- Upper or lower half of a square vacuum chamber; one shape must serve as both. The halves meet at mid-height of the side walls.
- Outside, the chamber is 311 mm square. Inside, it takes a 270 mm cube, or shelves 298 mm wide and 460 mm long.
- Full vacuum presses 0.101 MPa on the walls at up to 200 °C. Air, nitrogen and water vapour pass through.
- Lengths count from the mouth. A frame surrounds the chamber from 26.2 to 32.2 mm. Three more, 8 mm thick, begin at 138, 263 and 388 mm. The back plate lies at 508 mm.
- A rubber gasket straddles the mouth's edge, and a glass pane presses on it along a 308 mm square with 0.101 × 308² = 9,600 N.
- The whole oven should stay within 67 kg.
- Quantity: 800 a year.

With frames round the outside, the wall only has to span from one to the next. The widest clear bay is 117 mm, so a 3 mm wall sees 0.5 × 0.101 × 117² / 3² = 77 MPa. Stainless steel 304 keeps roughly 125 to 145 MPa of yield at 200 °C. The corners under the frames, at an estimated 125 MPa, are still to be tested hot. Without the frames, the same wall would see 543 MPa across its 311 mm. Steel 304 also stands up to the water.

A closed square can't be folded in one piece, because the last side would shut round the tool. A U with legs of 155.5 mm can, and two equal ones make the box. Each is laser-cut and has two bends with a 3 mm inside radius. The 305 mm left inside gives the shelves 3.5 mm on each side.

The front edge itself is the sealing lip, so the box needs no machined frame. It is ground flat after the halves are joined.

CAD program (build123d, mm):

```python
"""Chamber half. Two halves are TIG-welded right through along the side walls. The lip, at x = 0, is then ground flat."""

from math import radians, tan
from build123d import *

BORE, BORE_L, WALL = 305, 508, 3
BOX = BORE + 2 * WALL


def fold(t, *points):
    """Section of a sheet that lies left of the line through the points; inside radii are t."""
    line = [Vector(p) for p in points]
    ways = [(b - a).normalized() for a, b in zip(line, line[1:])]
    with BuildSketch() as section:
        with BuildLine():
            for lift in (Vector(), Vector(0, 0, t)):
                here = line[0] + lift.cross(ways[0])
                for corner, a, b in zip(line[1:], ways, ways[1:]):
                    setback = (2 * t if a.cross(b).Z > 0 else t) * tan(radians(a.get_angle(b) / 2))
                    flat = Line(here, corner - a * setback + lift.cross(a))
                    here = corner + b * setback + lift.cross(b)
                    TangentArc(flat @ 1, here, tangent=a)
                Line(here, line[-1] + lift.cross(ways[-1]))
            for i in (0, -1):
                Line(line[i], line[i] + lift.cross(ways[i]))
        make_face()
    return section.sketch


def band(plane, section, start, end):
    """The section, drawn out along the plane's normal."""
    return extrude(plane.offset(start) * section, end - start, plane.z_dir, mode=Mode.PRIVATE)


stock = 0

# The lip's edges are broken and the seams dressed flush for the gasket; drawn sharp
with BuildPart() as half:
    add(band(Plane.YZ, fold(WALL, (-BOX / 2, 0), (-BOX / 2, -BOX / 2), (BOX / 2, -BOX / 2), (BOX / 2, 0)), -BORE_L, stock))

result = half.part
```
